In a microplate gripper, each finger hangs well to one side of its jaw. This piece joins the two.

Datum: the jaw's underside is z = 0 and its middle x = 0; y = 0 is the finger's mid-plane. The jaw spans x = ±15.5. It offers a downward-facing seat at z = 4.8, 5.1 mm deep in y, with M2.5 screws from above at x = -12.7, 0 and 12.7, which end at z = 0.7. Pins of 2.5 mm stand down from the seat at x = ±6.35. A fixed guide passes just below z = 0.

The finger's root is 19 x 5 mm and sits at z = 12.7, centred on x = 44.5. It has M2.5 threads at x = 38.15 and 50.85 and a 2.5 mm pin between them.

Gripping puts 18 N along y on the finger at x = 50.8, z = 98.4. Knocks of 40 N at its tip, z = 118, must not bend anything for good. Keep it light; 200 a year.

Torsion decides this piece. Where it leaves the jaw, only 4.8 mm of height is free and the seat allows 5 mm of width. Gripping twists that neck with 18 x 96 = 1,730 N mm, about 130 MPa with bending included. A 40 N knock at the tip brings about 340 MPa. 6061 would stay bent, so the bar is 7075-T6, which yields near 500 MPa.

It is milled from bar: 69.5 mm long, 5 mm wide and 12.7 mm at its highest. The foot is 4.8 mm high and lies in the jaw's seat. Past the jaw the bar steps up to full height through a 1 mm fillet, which eases the stress at the neck. From x = 35.3 its underside steps up again and leaves a shelf 6.4 mm thick, so the heads of the finger's screws stay within the bar's depth.

The jaw's screws thread straight into the foot. All pins slip into 2.52 mm holes, since a press fit would strain the narrow bar.

The model, in OpenSCAD:

```openscad
// Bracket. Carries the finger to one side of the jaw.

$fn = 96;

SCREW = 2.5;
CLOSE_HOLE = 2.7;
PIN_SLIP = 2.52;
LEAD_IN = 0.3;
JAW_W = 31;
JAW_T = 12.7;
HOLE_PITCH = 12.7;
BAR_T = 5;
BRACKET_L = 69.5;
BRACKET_FOOT = 4.8;
BRACKET_SHELF = 6.4;
BRACKET_STEPS = [19.8, 35.3];
NECK_R = 1;  // the grip twists the bracket's neck
BRACKET_X0 = -JAW_W / 2;
BRACKET_X1 = BRACKET_L - JAW_W / 2;
JAW_SCREWS = [-HOLE_PITCH, 0, HOLE_PITCH];
JAW_PINS = [-HOLE_PITCH / 2, HOLE_PITCH / 2];
ROOT_W = 19;
ROOT_X = BRACKET_X1 - ROOT_W / 2;
ROOT_SCREWS = [-HOLE_PITCH / 2, HOLE_PITCH / 2];
eps = 0.01;

// A hole through the whole height.
module hole(d) {
    translate([0, 0, -eps])
        cylinder(d = d, h = JAW_T + 2 * eps);
}

// A hole with a lead-in chamfer, down from z = 0.
module seat_hole(d, depth) {
    translate([0, 0, -depth - eps])
        cylinder(d = d, h = depth + 2 * eps);
    translate([0, 0, -LEAD_IN])
        cylinder(r1 = d / 2, r2 = d / 2 + LEAD_IN + eps, h = LEAD_IN + eps);
}

module profile() {
    up = BRACKET_STEPS[0];
    down = BRACKET_STEPS[1];
    neck = [for (i = [0 : $fn / 4])
        let (a = -i * 360 / $fn)
        [up - NECK_R + NECK_R * cos(a), BRACKET_FOOT + NECK_R + NECK_R * sin(a)]];
    polygon(concat(
        [[BRACKET_X0, 0], [down, 0], [down, JAW_T - BRACKET_SHELF], [BRACKET_X1, JAW_T - BRACKET_SHELF],
         [BRACKET_X1, JAW_T], [up, JAW_T]],
        neck,
        [[BRACKET_X0, BRACKET_FOOT]]
    ));
}

difference() {
    rotate([90, 0, 0])
        linear_extrude(height = BAR_T, center = true)
            profile();
    for (x = JAW_SCREWS)
        translate([x, 0, 0]) hole(SCREW);
    for (x = ROOT_SCREWS)
        translate([ROOT_X + x, 0, 0]) hole(CLOSE_HOLE);
    for (x = JAW_PINS)
        translate([x, 0, BRACKET_FOOT]) seat_hole(PIN_SLIP, BRACKET_FOOT);
    translate([ROOT_X, 0, JAW_T]) seat_hole(PIN_SLIP, BRACKET_SHELF);
}
```
